A steel skid guards a tiller's aluminium gear case where it ploughs through the soil. Your part fixes the skid to the case, so that the skid can be replaced.

Coordinates are from the rotor's axis, x forward and z up. The skid's inner surface runs straight down at x 109 from z 100 to z 0, then round under the axis at a radius of 109 mm through 150 degrees, and ends in a 15 mm straight. The case has a flat rim beside the skid's middle, its outer edge 1 mm inside the skid, with M8 screws at (98,85), (98,0), (49,-85) and (-49,-85); their heads are 13 mm across. Inside the rim the case's wall, 88 mm at the joint and drafted to 87.6 mm at the rim's face, rises with a 3 mm fillet at its foot.

The soil pushes with up to 2.7 kN. Stones may put all of it on one screw. 100 a year.

Four screws in one plane and a curved skid call for a flat sickle, welded along its outer edge to the skid's inside and screwed flat to the case's rim. One piece holds the screw pattern true, where four separate tabs would each have to be jigged.

The outer edge follows the skid over its whole length. The inner edge lies at 90.8 mm, just outside the fillet at the wall's foot, so the ear beds on the rim and not on the fillet. That makes it 18.2 mm wide, and the screw heads still sit fully on it. The weld is a fillet with 3 mm legs on the heads' side only: there it clears the heads by over 1 mm, while on the other side it would foul the rim.

It is laser-cut from 4 mm S355. If one screw takes all 2.7 kN, the hole's edge bears 2700 / (8 x 4) = 84 MPa. The holes are 8.5 mm, which leaves 3 mm of steel on their inner side; a wider hole would thin that further.

CAD program (FreeCAD, mm):

```python
"""Skid ear, from the rotor's axis: x forward, y up (the brief's z), and z away from the case's rim."""

from math import cos, radians, sin, tan

import FreeCAD as App
import Part
from FreeCAD import Vector

CLEAR = {3: 3.4, 4: 4.5, 5: 5.5, 6: 6.6, 8: 9, 10: 11, 12: 13.5, 16: 17.5}  # clearance hole for each screw
CASE_R = 88
CASE_RIM = 20
CASE_BOLT_U = 98
CASE_BOLTS = [(v, s * u) for v, u in ((315, CASE_BOLT_U), (175, CASE_BOLT_U), (85, CASE_BOLT_U), (0, CASE_BOLT_U), (-85, 49)) for s in (-1, 1)]
SKID_R = CASE_R + CASE_RIM + 1
SKID_T = 4
SKID_TOP = 100
SKID_WRAP = 150


def polar(radius, angle):
    return Vector(radius * cos(radians(angle)), radius * sin(radians(angle)), 0)


SKID_BOLTS = [(v, u) for v, u in CASE_BOLTS if v < 0 or (v < SKID_TOP and u < 0)]  # the skid's four screws: v runs up and u aft


def skid_path(radius):
    """Down the front of the gear case and round under it."""
    top = Vector(radius, SKID_TOP, 0)
    start, middle, end = polar(radius, 0), polar(radius, -SKID_WRAP / 2), polar(radius, -SKID_WRAP)
    tail = end + polar(15, -SKID_WRAP - 90)
    edges = [
        Part.LineSegment(top, start).toShape(),
        Part.Arc(start, middle, end).toShape(),
        Part.LineSegment(end, tail).toShape(),
    ]
    return top, edges, tail


outer_top, outer, outer_tail = skid_path(SKID_R)
inner_top, inner, inner_tail = skid_path(CASE_R + 2.8)
outline = Part.Wire(
    outer
    + [Part.LineSegment(outer_tail, inner_tail).toShape()]
    + inner[::-1]
    + [Part.LineSegment(inner_top, outer_top).toShape()]
)
ear = Part.Face(outline).extrude(Vector(0, 0, SKID_T))

holes = [Part.makeCylinder((CLEAR[8] - 0.5) / 2, SKID_T + 2, Vector(-u, v, -1)) for v, u in SKID_BOLTS]
ear = ear.cut(holes)

result = ear
Part.show(result)
```
